At a quadcopter's tail, one piece must hold a satellite-receiver tray and an upright aerial holder. It sits between two frame plates 35 mm apart and is located by two hexagon standoffs, 4.5 mm across flats and 20 mm apart, over which it is slid before the top plate goes on. Take the point midway between them on the lower plate as datum. The lower plate ends 7 mm behind it, the upper one 5 mm. The tray's tongue and the holder's neck are both 11 mm wide, with their front faces 8 mm behind the datum. The tongue fills heights 6 to 13 mm, and the neck everything above. M3 screws cross both, 13 mm behind, at heights 9.5, 20 and 28 mm. The tray and its board weigh about 60 g, centred 56 mm behind; a hard landing multiplies that by five. Outdoor use, 200 a year.

A block that fills the gap between the plates can't lift or tip, so the standoffs need only locate it. It is 28 mm wide, 23 mm long and 35 mm high, with two 5.6 mm holes that slide over the standoffs' 5.2 mm corners.

An open slot at the back, 11.2 mm wide, takes tongue and neck one above the other. Its floor is 6 mm thick and carries the tongue. In a hard landing the tray's 3 N acts 38 mm behind the floor's edge, and the lowest screw holds it down 5 mm ahead of that edge: 3 x 38 / 5 = 23 N.

The cheeks are 8.4 mm thick. The screws draw them shut over the 0.2 mm of play, and hexagon pockets 3 mm deep on one side keep the nuts from turning. Between slot and standoff holes 6 mm of material remains.

PETG printed upright suits 200 a year. The standoff holes and the slot then run upright and need no support.

CAD program (OpenSCAD, mm):

```openscad
// Tail mount. Slides over the tail standoffs; its fork takes the tray's tongue and the stem holder. The brief's datum lies at (0, -116, DECK_Z), and behind is toward -y.

$fn = 96;

HOVER = 23.5;
M3_CLEAR = 3.4;
MIDDLE_T = 2.28;
BAY_H = 35;
STANDOFF_D = 5.2;
TAIL_POST = [10, -116];
SPACER_H = 12.5;
MODULE_H = 22;
LID_Z = HOVER + MODULE_H;
MIDDLE_Z = LID_Z + SPACER_H;
DECK_Z = MIDDLE_Z + MIDDLE_T;
TOP_Z = DECK_Z + BAY_H;
NECK_W = 11;
MOUNT_W = 28;
MOUNT_FRONT = -111;
MOUNT_BACK = -134;
FORK_FRONT = -124;
BACK_R = 6;
PRINT_PLAY = 0.2;  // where screws draw it shut
SLIDE_PLAY = 0.4;  // over the standoffs
CROSS_Y = -129;
TRAY_Z = DECK_Z + 6;
TRAY_TONGUE = 7;
CROSS_ZS = [TRAY_Z + TRAY_TONGUE / 2, DECK_Z + 20, DECK_Z + 28];
NUT_POCKET = 3;
eps = 0.01;

// Side view, y across and z up, with the top back corner rounded.
module side_profile() {
    depth = MOUNT_FRONT - MOUNT_BACK;
    hull() {
        translate([MOUNT_BACK, DECK_Z])
            square([depth, BAY_H - BACK_R]);
        translate([MOUNT_BACK + BACK_R, DECK_Z])
            square([depth - BACK_R, BAY_H]);
        translate([MOUNT_BACK + BACK_R, TOP_Z - BACK_R])
            circle(r = BACK_R);
    }
}

// Holes right through for the tail standoffs.
module standoff_holes() {
    for (s = [-1, 1])
        translate([s * TAIL_POST[0], TAIL_POST[1], DECK_Z - eps])
            cylinder(d = STANDOFF_D + SLIDE_PLAY, h = BAY_H + 2 * eps);
}

module fork_slot() {
    width = NECK_W + PRINT_PLAY;
    translate([-width / 2, FORK_FRONT + PRINT_PLAY - MOUNT_W, TRAY_Z])
        cube([width, MOUNT_W, BAY_H]);
}

module cross_holes(zs) {
    for (z = zs)
        translate([0, CROSS_Y, z])
            rotate([0, 90, 0])
                cylinder(d = M3_CLEAR, h = 2 * MOUNT_W, center = true);
}

// Hexagonal pockets in the +x side, a corner up.
module nut_pockets(zs) {
    for (z = zs)
        translate([MOUNT_W / 2 - NUT_POCKET, CROSS_Y, z])
            rotate([90, 0, 90])
                rotate(30)
                    cylinder(d = (5.5 + SLIDE_PLAY) / cos(30), h = NUT_POCKET + eps, $fn = 6);
}

difference() {
    rotate([90, 0, 90])
        linear_extrude(MOUNT_W, center = true)
            side_profile();
    standoff_holes();
    fork_slot();
    cross_holes(CROSS_ZS);
    nut_pockets(CROSS_ZS);
}
```
